- Holds one charging contact in the nose of a robotic mower and insulates it; 40,000 a year
- Datum: centre of a slot in the nose's floor, at the floor's surface; in mm
- Slot: 48 long fore and aft, 15 wide; the floor rises 21.5° to the rear
- Contact: upright brass plate, 3 thick, 30 long; its fin stands 9.5 above the datum, and a 9.6 wide tab reaches 29.5 below, with the cable's screw at 24.5
- Two screw bosses point down, 14 to each side and 4 to the rear, ending 17.2 below; 2.9 screws from underneath
- The dock's arm pushes the fin with up to 15 N from any side
- 5 A at 21 V; rain and mud on top

The contact must never work loose, so I mould the holder round it. PA6 with 30 percent glass stays stiff if a dirty contact warms up.

The body fills the slot with a gap of 0.15 mm at its foot, a little more above from draft. Its top follows the floor's slope, 1.8 mm below it, so the fin stands free in a shallow recess. This top is 3.5 mm thick and grips the foot of the fin. Below it the body is hollow, with walls of about 2.2 mm, which avoids a thick lump and leaves room round the tab.

The grip alone does not lock the contact. Within the 3.5 mm the plate's ends are upright, so if it were smooth, only friction and the nylon's shrinkage would keep it from being drawn out upward. I therefore ask the contact's designer for two 2.5 mm holes through the plate's thickness at mid-grip, one 7 mm ahead of the datum and 6.6 below it, the other 7 mm behind and 1.1 below. The nylon runs through them and pins the contact; the holder is drawn with these two pins.

A flange, 37 × 10 mm and 2.4 mm thick, crosses the foot and rests against the two bosses. A sideways push of 15 N at the fin's tip gives about 400 N·mm; over screws 28 mm apart that is 14 N each. Fore and aft the body also leans on the ends of the slot. The cable's screw hole stays free below the flange.

The part in CadQuery (millimetres):

```python
"""Contact holder. Moulded round the contact; its top is the sunken floor of the slot."""

import math
import cadquery as cq

THIN = 2.4
DRAFT = 1.0
SMALL_CLEAR = 3.3
SCOOP_LIP, SCOOP_SLOPE, SCOOP_R = (-210.0, 146.5), 21.5, 1050.0   # the floor: a point of its middle line, its rise, its crown
CONTACT_X = 58.0
CONTACT_Y = -187.5
SLOT_L = 48.0
SLOT_W = 15.0
CONTACT_T = 3.0
CONTACT = [(-15.5, -10, 1.5), (-15.5, 2, 2), (-7, 9.5, 3), (0, 9.5, 3), (5, 3, 1.5), (14.5, 6, 1.5), (14.5, -3, 1.5), (4.8, -6.5, 1.5), (4.8, -29.5, 3), (-4.8, -29.5, 3), (-4.8, -10, 1.5)]   # a flat fin
HOLDER_Z, HOLDER_SCREW = 134.0, (14.0, 4.0)
LOCK_D, LOCKS = 2.5, [(-7.0, -6.6), (7.0, -1.1)]   # holes in the contact at mid-grip: the nylon runs through them and pins it


def prism(length, width, r, z0, z1, y=0.0, draft=DRAFT):
    """A rounded rectangle drawn from z0 to z1, narrowing by the draft on the way."""
    profile = cq.Sketch().rect(length, width).vertices().fillet(r)
    return cq.Workplane("XY", origin=(0, y, z0)).placeSketch(profile).extrude(z1 - z0, taper=draft)


def scoop_z(x, y):
    return SCOOP_LIP[1] + (y - SCOOP_LIP[0]) * math.tan(math.radians(SCOOP_SLOPE)) - (SCOOP_R - math.sqrt(SCOOP_R ** 2 - x * x)) / math.cos(math.radians(SCOOP_SLOPE))


def contact_slot(z0, z1, grow=0.0, draft=0.0):
    return prism(SLOT_W + 2 * grow, SLOT_L + 2 * grow, SLOT_W / 2 - 0.1 + grow, z0, z1, draft=draft)


CONTACT_Z = round(scoop_z(CONTACT_X, CONTACT_Y), 1)


def make_charging_contact():
    """A fin for the dock's sprung arm, with a tab for the ring terminal of its lead."""
    contact = (
        cq.Workplane("YZ")
        .polyline([(y, z) for y, z, _ in CONTACT]).close()
        .extrude(CONTACT_T / 2, both=True)
    )
    for y, z, r in CONTACT:
        contact = contact.edges(cq.selectors.NearestToPointSelector((0, y, z))).fillet(r)
    locks = cq.Workplane("YZ").pushPoints(LOCKS).circle(LOCK_D / 2).extrude(CONTACT_T / 2 + 1, both=True)
    return contact.cut(locks)


def under_scoop(depth):
    """What lies deeper than this under the scoop's floor, about a contact."""
    return (
        cq.Workplane("XY", origin=(0, 0, -70))
        .box(120, 120, 70 - depth, centered=(True, True, False))
        .rotate((0, 0, 0), (1, 0, 0), SCOOP_SLOPE)
    )


foot = HOLDER_Z - CONTACT_Z
flange = prism(2 * HOLDER_SCREW[0] + 9, 10, 4.9, foot, foot + THIN, y=HOLDER_SCREW[1])
cavity = contact_slot(foot - 1, 15, -2.3, 0.6).intersect(under_scoop(5.3))
screw_holes = (
    cq.Workplane("XY", origin=(0, 0, foot - 1))
    .pushPoints([(i * HOLDER_SCREW[0], HOLDER_SCREW[1]) for i in (1, -1)])
    .circle(SMALL_CLEAR / 2)
    .extrude(5)
)

result = (
    contact_slot(foot, 15, -0.15, 0.6)
    .intersect(under_scoop(1.8))
    .union(flange)
    .cut(cavity)
    .cut(screw_holes)
    .cut(make_charging_contact())
)
```
